- Closes the front of a live centre: clamps a ball bearing's outer ring, holds the shaft seal and keeps chips out.
- Housing, from its front face: M29 x 0.75 thread to 4.5 mm deep, a 29.2 mm relief to 6, then the bearing.
- Bearing: outer ring 28 outside and 17.7 inside. The inner ring turns and must not be touched.
- Spindle: 16 mm, turning at up to 2,000 rpm.
- Seal: 16 x 22 x 3, pressed in from behind.
- The ring should not stand out of the housing, since the cutter comes close.
- Working thrust does not pass through it.
- Must come out again for greasing. 3,000 a year.

With no working thrust to carry, the ring can be chosen for easy cutting: 11SMnPb30 turned from bar, unhardened.

It is 6 mm long, so it ends flush with the housing when it is tight on the bearing. The thread stops at a 27.8 mm nose. The nose's end face, from 22 to 27.8 across, touches only the outer ring.

The seal pocket is 22 mm across and 3.5 deep. The 3 mm seal therefore stays 0.5 clear of the bearing and is not squeezed. A 2.5 mm front wall backs the seal. Its 16.4 bore leaves 0.2 a side around the spindle, a narrow gap that keeps chips off the lip.

Two blind holes, 2.5 across and 1.5 deep on a 22 circle, take a pin spanner. They leave 1 mm of wall, so the seal pocket stays closed.

CAD program (FreeCAD, mm):

```python
"""Front ring."""

import FreeCAD as App
import Part
from FreeCAD import Vector

RING_THREAD = 29
RING_L = 6
RING_RELIEF_W = 1.5
RING_NOSE_D, RING_BORE, RING_WALL = 27.8, 16.4, 2.5
RING_HOLE_D, RING_HOLE_DEPTH, RING_HOLE_CIRCLE = 2.5, 1.5, 22  # for a pin spanner
SEAL_D = 22

r, nose = RING_THREAD / 2, RING_L - RING_RELIEF_W
points = [(RING_BORE / 2, 0), (r, 0), (r, nose - (RING_THREAD - RING_NOSE_D) / 2), (RING_NOSE_D / 2, nose),
          (RING_NOSE_D / 2, RING_L), (SEAL_D / 2, RING_L), (SEAL_D / 2, RING_WALL), (RING_BORE / 2, RING_WALL)]
profile = Part.makePolygon([Vector(x, 0, z) for x, z in points + points[:1]])
ring = Part.Face(profile).revolve(Vector(0, 0, 0), Vector(0, 0, 1), 360)
for x in (-RING_HOLE_CIRCLE / 2, RING_HOLE_CIRCLE / 2):
    ring = ring.cut(Part.makeCylinder(RING_HOLE_D / 2, RING_HOLE_DEPTH, Vector(x, 0, 0)))

result = ring
Part.show(result)
```
